Three of the eight contacts in an RJ45 jack must change places with their neighbours on the way to the board, to help cancel crosstalk; that makes 3,000,000 a year. From the jack's face and axis: the plug's blade pushes the contact up about 7 back, by up to 0.6, and should feel 0.98 N or more, at most about 2.2 N. The free tip rests 10 back and 0.6 up, pressed on the floor of a comb slot 0.6 wide. The tail sits 4.35 up and 0.8 to one side of the tip, in a plastic seat 0.55 x 0.4 from 9.6 to 11.2 back, then passes a 1.6 mm board through a 0.75 hole for soldering. The metal shell lies 1.2 back in front and 7.1 up, and must stand 1500 V. Neighbours follow at 1.02 pitch, and the partner crosses underneath.

A spring this short needs strong strip, so I use extra-hard phosphor bronze, 0.45 mm thick, with gold on the beam. It is blanked in a progressive die and then looped.

The strip runs forward from the tail, rises, turns back in a loop and slopes down at 18 degrees to the tip. The loop adds working length. Its inner radius is 1.5 mm, over three times the thickness, and its front stays about 0.57 mm from the metal wall.

The loop is 0.65 mm wide and the beam 0.5 mm. At 2.2 N, some 5 mm behind the loop, the bending stress is 11 / 0.022 mm³ = 500 MPa.

The program draws the contact as it sits in the jack. Before it goes in, the loop must stand 2.8 degrees wider, so that the tip presses on the comb. That adds about 0.8 N at the blade. Without it, a low blade in a plug that sits forward may feel less than 0.98 N. With it, a full 0.6 mm lift brings about 3 N, over the 2.2 N allowed, and 15 / 0.022 mm³ = 680 MPa, near the strip's yield point. So the contact as drawn misses its force, and the bend alone can't cure it, for it shifts the low and the high force together.

The strip must go down to 0.4 mm, and the height of its plastic seat to 0.35 mm. That softens the spring from 3.7 to 2.6 N/mm. With the same bend, worth 0.21 mm at the blade, a full lift then gives 0.81 x 2.6 = 2.1 N and 10.5 / 0.0173 mm³ = 610 MPa, and a lift of 0.17 mm is enough for 0.98 N. Measure the force with the lowest and the highest blade on the first samples of this strip, and set the loop's bend by it before the die is released.

The crossover is cut in the flat: between 5.5 and 4.5 mm back the strip steps sideways by a whole 1.02 mm pitch. The tail then returns 0.22 mm, to land 0.8 mm aside. Barbs of 0.15 mm hold it in the seat, and a pointed end finds the hole and stands 0.6 mm out for solder.

The part in CadQuery (millimetres):

```python
"""High contact."""

from math import asin, atan2, cos, degrees, hypot, radians, sin
import cadquery as cq

HEIGHT = 19.5
TOP = HEIGHT / 2
EDGE_R = 0.3
LEAD_IN = 0.2
PLUG_STOP_Y = (8.3, 9.4)
SPRING_T = 0.2
SPUR_H, SPUR_L = 0.15, (0.2, 0.6)  # barbs that hold the tail in its seat
BOARD_Y = 11.2
BOARD_T = 1.6
TAIL_OUT = 0.6
BOARD_BACK = BOARD_Y + BOARD_T
PITCH = 1.02
CONTACT_W = 0.5
LOOP_W = 0.65
CONTACT_T = 0.45
BEAM_TIP, BEAM_ANGLE, LOOP_Y, CROSS_Y, KNEE_Y = (10, 0.6), 18, 2, (4.5, 5.5), 9.3
TAIL_STEP = 0.8  # short of a pitch: the lands keep the 0.36 of IEC 60603-7 from those of pins 3 and 6
HIGH = (4.35, 1.5, TAIL_STEP)
COMB_Y = (PLUG_STOP_Y[1] + SPRING_T, 10.55)


def polar(start, length, angle):
    """Point at a distance and angle from start."""
    return (start[0] + length * cos(radians(angle)), start[1] + length * sin(radians(angle)))


def spur(x, y):
    """Barb on a stamping's edge at x, from y on; it is pressed in toward +y."""
    return [(x, y), (x + SPUR_H, y + SPUR_L[0]), (x, y + sum(SPUR_L))]


def contact_runs(tail_z, radius):
    """Centres of knee and loop, angle of the climb, length of the beam. A plug's blade, 5.89 to 6.15 high, lifts it anywhere between the catch and the stop."""
    middle, angle = radius + CONTACT_T / 2, radians(BEAM_ANGLE)
    beam = (BEAM_TIP[0] - LOOP_Y - middle * (1 - sin(angle))) / cos(angle)
    knee = (KNEE_Y, middle)
    tip = (BEAM_TIP[0], BEAM_TIP[1] - tail_z)
    loop = polar(polar(tip, beam, 180 - BEAM_ANGLE), middle, 90 - BEAM_ANGLE)
    reach = (loop[0] - knee[0], loop[1] - knee[1])
    skew = asin(2 * middle / hypot(*reach))
    climb = degrees(atan2(reach[1], -reach[0]) + skew)
    return knee, loop, climb, beam


def contact_plan(step):
    """(y, middle, half width) from the tail's point to the loop: barb, shoulder and crossover by a whole pitch."""
    tail, half, wide, jog = BOARD_BACK + TAIL_OUT, CONTACT_W / 2, LOOP_W / 2, step * (PITCH / TAIL_STEP - 1)
    return [(tail, 0, half / 2), (tail - EDGE_R, 0, half), *[(y, 0, x) for x, y in reversed(spur(half, COMB_Y[0] + LEAD_IN))],
            (COMB_Y[0], 0, half), (KNEE_Y, jog, wide), (CROSS_Y[1], jog, wide), (CROSS_Y[0], -step, wide)]


def make_contact(tail_z, radius, step):
    """Origin: in the jack's face, in line with the tail. Drawn as seated, with its tip on the comb; the free loop stands 2.8 degrees wider."""
    knee, loop, climb, beam = contact_runs(tail_z, radius)
    plan = [*contact_plan(step), (0, -step, LOOP_W / 2)]
    tail, half_t = BOARD_BACK + TAIL_OUT, CONTACT_T / 2
    inner, outer = radius, radius + CONTACT_T
    knee_end, knee_mid = -90 - climb, -90 - climb / 2
    loop_start, loop_end = 90 - climb, 270 - BEAM_ANGLE
    loop_mid = (loop_start + loop_end) / 2

    formed = (
        cq.Workplane("YZ")
        .moveTo(tail, half_t)
        .lineTo(KNEE_Y, half_t)
        .threePointArc(polar(knee, inner, knee_mid), polar(knee, inner, knee_end))
        .lineTo(*polar(loop, outer, loop_start))
        .threePointArc(polar(loop, outer, loop_mid), polar(loop, outer, loop_end))
        .lineTo(*polar(loop, inner, loop_end))
        .threePointArc(polar(loop, inner, loop_mid), polar(loop, inner, loop_start))
        .lineTo(*polar(knee, outer, knee_end))
        .threePointArc(polar(knee, outer, knee_mid), (KNEE_Y, -half_t))
        .lineTo(tail, -half_t)
        .close()
        .extrude(2 * PITCH, both=True)
    )
    blank = (
        cq.Workplane("XY")
        .polyline([(x + half, y) for y, x, half in plan] + [(x - half, y) for y, x, half in reversed(plan)])
        .close()
        .extrude(TOP, both=True)
    )

    tip = (BEAM_TIP[0], BEAM_TIP[1] - tail_z)
    root = polar(tip, beam, 180 - BEAM_ANGLE)
    across = 90 - BEAM_ANGLE
    spring = (
        cq.Workplane("YZ", origin=(-step, 0, 0))
        .polyline([polar(tip, half_t, across), polar(root, half_t, across),
                   polar(root, -half_t, across), polar(tip, -half_t, across)])
        .close()
        .extrude(CONTACT_W / 2, both=True)
    )
    return formed.intersect(blank).union(spring)


result = make_contact(*HIGH)
```
